Under each wing of a drone runs a boom with a lift motor near either end. Its lower fairing half is wanted: 400 a year, for left and right booms.

Lengths are from the boom's middle, heights from the plane where the halves meet.
- The upper half's rim is 836 mm long, 76 mm wide round each motor and 54 mm wide in between.
- The motors stand at ±358. Cooling air leaves beneath them.
- A 16 mm square carbon tube runs along the centre, with its underside at −12.5. It carries all the loads.
- Motor controllers sit beside the tube at ±209. Each is serviced from below through a lid of 37.4 × 101.4 mm with 2.7 mm corners.
- Internal formers and a seam tape are bonded to the fairing.
- Keep the frontal area small. The surface is painted.

Carrying no load beyond the air's, this fairing can be thin sheet. I vacuum-form it from 1 mm polycarbonate. It is a shallow trough with rounded ends, so it leaves the mould freely. Its outline is about 70 mm long over a width of 54 mm, so the sheet thins to a wall of about 0.8 mm on average.

Depth is 15 mm. Inside the wall that leaves 14.2 mm, or about 1.5 mm under the tube's edges, so the boom is hardly deeper than what it covers. The section is a squared-off oval, which gives the controllers more room at the sides than an ellipse of the same width would.

I keep the shape symmetrical both ways. One mould then makes the lower half of either boom, and a piece can't be fitted back to front.

Trimming cuts a 34 mm vent under each motor and two openings of 38 × 102 mm at ±209. These leave 0.3 mm round each lid. At the rim, 0.075 mm is left for half of the glue line.

CAD program (CadQuery, mm):

```python
"""Boom bottom. y runs along the boom, whose middle is at y = 512; z is up from the plane where the halves meet."""

import math
import cadquery as cq

BOOM_WALL = 0.8
RIM = 0.075  # half the glue line between two half shells
ROTOR_Y = (154, 870)
BOOM_MID = sum(ROTOR_Y) / 2
POD_NOSE, POD_W, BOOM_W = 60, 38, 27  # pod beyond its motor, half widths
BOOM_H, BOOM_UNDER, BOOM_FULL = 19, 15, 2.6  # above and below the parting, fullness of the section
POD_TAPER = 100
ESC_OUT = 209
ESC_HATCH = (38, 102)
POD_VENT_D = 34  # the vent under each pod


def sin(angle):
    return math.sin(math.radians(angle))


def cos(angle):
    return math.cos(math.radians(angle))


def boom_section(y, wide, share, wall):
    """The fairing's outline across the boom; share is how much of its full height it has."""
    points = []
    for a in range(90, 450, 15):
        reach = (abs(cos(a)) ** BOOM_FULL + abs(sin(a)) ** BOOM_FULL) ** (-1 / BOOM_FULL)
        points.append(cq.Vector(wide * reach * cos(a), y, share * ((BOOM_H if sin(a) > 0 else BOOM_UNDER) - wall) * reach * sin(a)))
    return cq.Wire.assembleEdges([cq.Edge.makeSpline(points, periodic=True, parameters=list(range(len(points) + 1)))])


def boom_body(wall):
    """The fairing with a pod at each end, about the boom's axis."""
    half = BOOM_MID - ROTOR_Y[0]
    rows = [(half + (POD_NOSE - wall) * cos(a), (POD_W - wall) * sin(a), sin(a) ** 0.8) for a in (4, 12, 22, 34, 47, 61, 75, 90)]
    rows += [(half - POD_TAPER * k / 5, BOOM_W + (POD_W - BOOM_W) * (1 + cos(36 * k)) / 2 - wall, 1) for k in range(1, 6)]
    rows += [(half - POD_TAPER - out, BOOM_W - wall, 1) for out in (22, 50, 90, 150, 220)]
    rows = [(BOOM_MID - out, *rest) for out, *rest in rows] + [(BOOM_MID + out, *rest) for out, *rest in rows[::-1]]
    return cq.Workplane(obj=cq.Solid.makeLoft([boom_section(y, wide, share, wall) for y, wide, share in rows]))


upper_half = cq.Workplane("XY", origin=(0, BOOM_MID, -RIM)).box(4 * POD_W, 2 * BOOM_MID, 2 * BOOM_H, centered=(True, True, False))

vents = cq.Workplane("XY").pushPoints([(0, y) for y in ROTOR_Y]).circle(POD_VENT_D / 2).extrude(-2 * BOOM_H)

hatches = (
    cq.Workplane("XY")
    .pushPoints([(0, BOOM_MID - ESC_OUT), (0, BOOM_MID + ESC_OUT)])
    .rect(*ESC_HATCH)
    .extrude(-2 * BOOM_H)
    .edges("|Z")
    .fillet(3)
)

result = boom_body(0).cut(boom_body(BOOM_WALL)).cut(upper_half).cut(vents).cut(hatches)
```
